- Seals a mower's height-adjustable cutter to the hole it passes through; hosed from below. 100,000 a year.
- Datum: the cutter's axis and the top face of its blade guard; heights upward, mm.
- Top: a 73 hole in a 3.4 floor, whose underside moves between 26.2 and 56.2. A screwed ring, 68.7 across, goes inside the neck.
- Foot: clamped in a 1.2 gap, between a 56 spigot and a diameter of 61.
- Room: outside a motor cup of 63, inside a recess of 97.
- The cutter is held down only by its own 7 N, so at full length the seal may pull no more than 4 N.
- Grass, grit, cold mornings.

The pull at full length decides the shape. Three folds, 9.4 mm deep (12 mm before their corners are rounded) with an even 1 mm wall, open by bending and hardly stretch. I estimate 3 N at 56 mm, to be tested, also in the cold. The folds reach to 2 mm from the recess and 4.6 mm from the cup, since shallower ones would stretch more for the same travel.

The material is EPDM of 60 Shore A, for weather. It is moulded round a core and blown off it, which the soft folds allow.

The neck is 2.7 mm thick and the ring leaves 2.15 mm, so it is squeezed by a fifth. Beads above and below grip the edge of the floor: the groove between them is 2.8 mm wide for a 3.4 mm floor. The foot is a flat flange, 1.5 mm thick in a 1.2 mm gap, so the clamping seals it without glue.

CAD program (CadQuery, mm):

```python
"""Bellows. z is from the top of the guard. Its neck is squeezed between the hole in the tub's floor and the ring, its foot between guard and cup."""

import math
import cadquery as cq

CUT = 30
TUB_WALL = 3.4
STEP_Z = 101
BELLOWS_R = 36.5
NECK_R = 34.2
GUARD_TOP = 24.8


def corners(points):
    """A filter for the vertices that lie at the given points."""
    return lambda v: any((v.Center() - cq.Vector(*p)).Length < 1e-3 for p in points)


# Its folds are deep and of even wall, so that at the lowest cut, where the bellows is longest, the cutter's weight still exceeds its pull.
top, t, folds, depth, bend = STEP_Z - CUT - GUARD_TOP, 1, 3, 12, 0.6
pitch = (top - 9) / folds
zig = [(NECK_R + depth * (k % 2), 4 + pitch * k / 2) for k in range(2 * folds + 1)]
lip = [
    (NECK_R, top + TUB_WALL + 2),
    (BELLOWS_R + 0.5, top + TUB_WALL + 2),
    (BELLOWS_R + 2, top + TUB_WALL - 0.3),
    (BELLOWS_R + 0.4, top + TUB_WALL - 0.3),
    (BELLOWS_R + 0.4, top + 0.3),
    (BELLOWS_R + 3, top + 0.3),
    (BELLOWS_R + 3, top - 2),
    (NECK_R + t, top - 2),
]

# The sloping wall is t thick, which is more when measured along the radius.
across = t * math.hypot(depth, pitch / 2) / (pitch / 2)
shift = (across - t) * (pitch / 2) / depth
outer = [
    (NECK_R + t, zig[-1][1] + shift),
    *[(r + across, z) for r, z in zig[-2:0:-1]],
    (NECK_R + t, zig[0][1] - shift),
    (NECK_R + t, 0),
]

# Each fold bends about one centre: tight on its hollow side, wider by the wall on the other.
tight = zig[1::2] + outer[:-1:2]
wide = zig[::2] + outer[1:-1:2]

points = [(28.4, 0), (28.4, 1.5), (NECK_R, 1.5), *zig, *lip, *outer]
profile = (
    cq.Sketch()
    .polygon([*points, points[0]])
    .vertices()
    .filter(corners(tight))
    .fillet(bend)
    .reset()
    .vertices()
    .filter(corners(wide))
    .fillet(bend + t)
    .reset()
)

result = cq.Workplane("XZ").placeSketch(profile).revolve(360, (0, 0, 0), (0, 1, 0))
```
